- Carries the recovery winch behind a vehicle's front wall.
- Datum: the corner where the steel front wall meets the left hull side, at the winch's foot level. x runs rearward, y toward the middle.
- Winch feet: four M8 threads, 16 mm deep, at x = 111 and 187, y = 42 and 166. Bolts come from below.
- Rope pull: 11 kN forward, 25 mm above the feet.
- An upright steel rib, 5 mm thick, can support the inner edge at y = 185 to 190, from x = 25 rearward.
- The bay's rear wall is at x = 268; cables pass in front of it.
- Wet, muddy bay; 30 a year.

The rope pulls the winch toward the front wall, so the shelf works mainly as a strut that pushes on that wall. A flat S235 plate of 8 mm, laser cut, does it and welds to wall, hull side and rib on three edges.

It measures 203 mm front to rear and 190 across, ending 16 mm behind the rear bolts and leaving 65 mm for cables. Four 9 mm holes take the bolts; an M8 × 20 then has 12 mm of thread in the foot.

Ahead of the winch the plate has a window of 76 × 140 mm with 15 mm corners. It takes out about 0.66 kg and lets mud fall through. Two strips 25 mm wide remain beside it. Even if they carried the whole pull alone, they would see 11,000 N ÷ (2 × 25 × 8) = 28 MPa. The inner strip lies over the rib, which holds it against the winch's tipping.

The part in FreeCAD (millimetres):

```python
"""Winch shelf.

x runs forward and y toward the left hull side, both against the brief's; the underside is on z = 0.
The brief's datum lies at (739, 287, 8).
"""

import FreeCAD as App
import Part
from FreeCAD import Vector

SIDES = (-1, 1)  # right, left


def corners_of(x, y):
    return [(a * x / 2, b * y / 2) for a in SIDES for b in SIDES]


SHEET = 3
THICK = 8
CLEAR = {3: 3.4, 4: 4.5, 5: 5.5, 6: 6.6, 8: 9, 10: 11, 12: 13}  # clearance holes
NOSE = 750
HALF_HULL = 290
INSIDE = HALF_HULL - SHEET
WINCH_X = 590
WINCH_Y = 183
WINCH_FEET = corners_of(76, 124)
SHELF_XS = (WINCH_X - 54, NOSE - SHEET - THICK)
SHELF_YS = (97, INSIDE)
SHELF_WINDOW = ((WINCH_X + 56, 722), (122, 262))
WINCH_BOLTS = [(WINCH_X + x, WINCH_Y + y) for x, y in WINCH_FEET]


def holes(places, d):
    """Round holes through the shelf, as a list of cylinders to cut."""
    return [Part.makeCylinder(d / 2, THICK, Vector(x, y, 0)) for x, y in places]


def span(xs, ys, radius=0):
    """A plate between two pairs of limits."""
    plate = Part.makeBox(xs[1] - xs[0], ys[1] - ys[0], THICK, Vector(xs[0], ys[0], 0))
    if radius:
        upright = [e for e in plate.Edges if e.BoundBox.ZLength > THICK / 2]
        plate = plate.makeFillet(radius, upright)
    return plate


shelf = span(SHELF_XS, SHELF_YS)
shelf = shelf.cut(span(*SHELF_WINDOW, 15))
shelf = shelf.cut(holes(WINCH_BOLTS, CLEAR[8]))

result = shelf
Part.show(result)
```
